Inside a robot's base, the cable loom has to be held 120 mm in front of the rear connector plate, at the level where it starts its loop up through the turning waist. The holder is screwed to the plate's inner face by two M3 threads in a vertical line, 14 and 22 mm below the clip's seat, which lies 6.5 mm above the middle of the loom, and driven from the front; at its far end a P-clip for an 11 mm bundle hangs from an M4 screw. It has to pass between a motor, whose flank is 10.5 mm to one side of the screw line, and the edge of the opening behind the plate, 12.5 mm to the other; allow 10 N at the clip from weight and tugging, and plan for 1,500 a year.

The clip hangs far from the only place to screw to, so this is a cantilever: an angle with a 28 mm foot and a 128 mm leg. In 3 mm steel, 17 mm wide, 10 N at 120 mm gives 10 × 120 / 20.4 = 59 MPa across the upper screw hole and lowers the clip by about 1 mm, 0.7 mm of it from the leg and 0.25 mm from the foot above its screws, which is stiff enough for a loom. With 8.5 mm to each side of the screw line, the leg clears the motor by 2 mm.

The screws lie 14 and 22 mm from the leg, so a long driver passes along it to reach them. The clip's M4 thread is cut straight into the leg, where 3 mm gives about four turns and saves a nut that nobody could hold in there.

S235 is laser-cut, bent once, tapped and zinc plated. The bend has a 3 mm inside radius.

The part in CadQuery (millimetres):

```python
"""Base cable bracket."""

import cadquery as cq

CLEARANCE = {3: 3.4, 4: 4.5, 5: 5.5}
BRACKET = (28, 128, 17, 3)
BRACKET_HOLES = (14, 22)
BRACKET_CLIP = 120


def make_cable_bracket():
    """The foot lies on z = 0, the leg's inner side at x = 0. As fitted, Z points forward from the plate and X up."""
    foot, leg, width, t = BRACKET
    return (
        cq.Workplane("XZ")
        .moveTo(-foot, 0)
        .lineTo(-t, 0)
        .tangentArcPoint((t, 2 * t), relative=False)
        .lineTo(t, leg)
        .lineTo(0, leg)
        .lineTo(0, 2 * t)
        .tangentArcPoint((-t, t), relative=False)
        .lineTo(-foot, t)
        .close()
        .extrude(width / 2, both=True)
        .copyWorkplane(cq.Workplane("XY", origin=(0, 0, t)))
        .pushPoints([(-x, 0) for x in BRACKET_HOLES])
        .hole(CLEARANCE[3], t)
        .copyWorkplane(cq.Workplane("YZ", origin=(t, 0, BRACKET_CLIP)))
        .hole(2 * 2, t)
    )


result = make_cable_bracket()
```
